Fresh grease has to cross from a robot's arm casting into a gear, through a thin aluminium plate that turns with the casting. One small part must bridge the two and also make the plate turn along. Each robot has 15 such places, which makes 4,500 a year. At three of them the gear is sealed for life, and the part only turns the plate.

Datum: the outer face of the plate.

- The plate is 1.8 mm thick, with a reamed 3.47 mm hole.
- The casting's face lies 0.2 mm above the plate. Its pocket is 6.4 mm across for 1.8 mm; the drill's cone then narrows it to 4.4 mm at a depth of 2.4 mm.
- An O-ring of 4 x 1.5 mm seals in the wide part.
- The grease way, 3 mm across, enters the pocket from the side, with its middle 4 mm above the casting's face.
- Side force up to 10 N. Grease from a hand gun.

At 4,500 a year and 5.2 mm long, this is bar work: free-cutting brass, turned, drilled and parted off in one run.

The stem is 3.5 mm across, 0.03 mm over its hole, so it presses in and stays. It is 1.8 mm long, flush with the back of the plate. A 4 mm head gives a small shoulder that stops on the plate, and it is also the diameter on which the O-ring seals.

The head rises 3.4 mm. That puts its top 3.2 mm above the casting's face, while the grease way's lower edge lies at 4 − 1.5 = 2.5 mm. So the head reaches through the O-ring and covers 0.7 mm of the way, which leaves 2.3 mm of its 3 mm open. A 1.8 mm bore lets the grease through and leaves 0.85 mm of wall in the stem, ample for 10 N.

The head is this tall so that it turns the plate metal to metal. With its 0.3 mm chamfer it is full width to 2.9 mm above the casting's face, so it stands 0.5 mm deep in the 4.4 mm hole, with 0.2 mm of play all round. A head of 2.6 mm would stay clear of the grease way, but it would be full width only to 2.1 mm, 0.3 mm short of the hole. Only the O-ring would then take the side force, and a shift of more than its 0.3 mm squeeze would open the seal.

The part in build123d (millimetres):

```python
"""Nipple."""

import math
from build123d import *

PLATE_RECESS = 2
PLATE_SUNK = 0.2
NIPPLE_R = 2
NIPPLE_HEIGHT = 3.2  # above the casting's face: the head's full width enters the 4.4 hole
NIPPLE_STEM_R = 1.75
NIPPLE_BORE_R = 0.9


def chamfered(corners):
    """A closed (radius, z) profile; a third number chamfers that corner."""
    points = []
    for k, (r, z, *chamfer_size) in enumerate(corners):
        if not chamfer_size:
            points.append((r, z))
            continue
        for other in (corners[k - 1], corners[(k + 1) % len(corners)]):
            share = chamfer_size[0] / math.dist((r, z), other[:2])
            points.append((r + (other[0] - r) * share, z + (other[1] - z) * share))
    return points


def turned(corners, on=Plane.XY):
    """The profile revolved about the plane's normal."""
    with BuildPart() as part:
        with BuildSketch(Plane.XZ):
            with BuildLine():
                Polyline(*chamfered(corners), close=True)
            make_face()
        revolve(axis=Axis.Z)
    return on.location * part.part


NIPPLE_PROFILE = [(NIPPLE_BORE_R, PLATE_SUNK - PLATE_RECESS), (NIPPLE_STEM_R, PLATE_SUNK - PLATE_RECESS, 0.2), (NIPPLE_STEM_R, 0), (NIPPLE_R, 0),
                  (NIPPLE_R, PLATE_SUNK + NIPPLE_HEIGHT, 0.3), (NIPPLE_BORE_R, PLATE_SUNK + NIPPLE_HEIGHT)]

with BuildPart() as part:
    add(turned(NIPPLE_PROFILE))

result = part.part
```
